- Joins a motor's stator to a fixed hollow axle inside a robot's wheel, and holds an angle sensor's board. 2,000 a year.
- Datum: the board's seating face; distances run along the axle from it.
- Stator: 60 mm bore, bonded, from 2 to 30 mm. Its windings begin at 62 mm diameter and overhang the stack by 5 mm.
- Axle: 20 mm diameter up to a shoulder at 16 mm, then an 18.04 mm press seat. A 4 mm wide key from 17 to 27 mm stands 1.5 mm proud of the seat.
- Torque: 9 N m peak, both ways.
- Board: a ring, 60 mm outside and 25 mm inside, with three M2.5 screws on a 53.5 mm circle.
- The board's leads enter the axle through a window from 1 to 15 mm. The motor's leads use another, from 26 to 36 mm, which must stay mostly open.
- The stator's heat should reach the axle.

The carrier takes torque and heat from the stator to the axle, so it is turned from aluminium 6061-T6. A plain sleeve would bury the sensor leads' window. The board end is therefore a cup, 47 mm in bore and 16 mm deep, which leaves 13.5 mm round the axle for the wires.

Behind it an 11 mm thick hub sits against the axle's shoulder. It ends at 27 mm, so 9 mm of the motor leads' window stay open.

The key's straight flank bears on 6 × 1.5 mm. At 9 N m it sees 1,000 N, or 111 MPa, well below the alloy's yield. The press fit helps as well. The keyway is broached.

Outside, a lip 61.6 mm across sets the stator's place and stays inside the windings. The 59.95 mm seat leaves a thin gap for adhesive. The board's three threads are 6 mm deep, in the cup's rim.

The part in CadQuery (millimetres):

```python
"""Stator carrier. z runs along the axle, and the board's seating face, the brief's datum, lies at z = 20."""

import cadquery as cq

PITCH = {2.5: 0.45, 3: 0.5, 4: 0.7, 5: 0.8, 6: 1, 8: 1.25}
CARRIER_D, CARRIER_CUP, CARRIER_BORE, CARRIER_SPAN = 60, 47, 18, (20, 36, 47)
KEY = (4, 10)
KEY_DEEP = 2.5
KEYWAY_TOP = CARRIER_BORE / 2 + KEY[0] - KEY_DEEP + 0.3
STACK = (22, 50)
SENSOR_PCD = 53.5
SENSOR_THREAD = 6


def turned(profile):
    """A profile of (diameter, z) revolved about z."""
    points = [(d / 2, z) for d, z in profile]
    return cq.Workplane("XZ").polyline(points).close().revolve(360, (0, 0, 0), (0, 1, 0))


def tapped(body, pcd, count, start, thread, face, deep):
    """Blind threads on a pitch circle, deep up into the face, with the tap drill three pitches further."""
    places = cq.Workplane("XY", origin=(0, 0, face)).polarArray(pcd / 2, start, 360, count)
    threads = places.circle(thread / 2).extrude(deep)
    drills = places.circle((thread - PITCH[thread]) / 2).extrude(deep + 3 * PITCH[thread])
    return body.cut(threads).cut(drills)


(z0, z1, z2), seat = CARRIER_SPAN, CARRIER_D - 0.05  # the stator is bonded
carrier = turned([(CARRIER_CUP, z0), (CARRIER_D + 1.6, z0), (CARRIER_D + 1.6, STACK[0]), (seat, STACK[0]), (seat, z2 - 0.5), (seat - 1, z2),
                  (CARRIER_BORE, z2), (CARRIER_BORE, z1 + 0.4), (CARRIER_BORE + 0.8, z1), (CARRIER_CUP, z1)])
keyway = cq.Workplane("XY", origin=(0, 0, z1)).box(KEYWAY_TOP, KEY[0], z2 - z1, centered=(False, True, False))
carrier = carrier.cut(keyway)
carrier = tapped(carrier, SENSOR_PCD, 3, 30, 2.5, z0, SENSOR_THREAD)

result = carrier
```
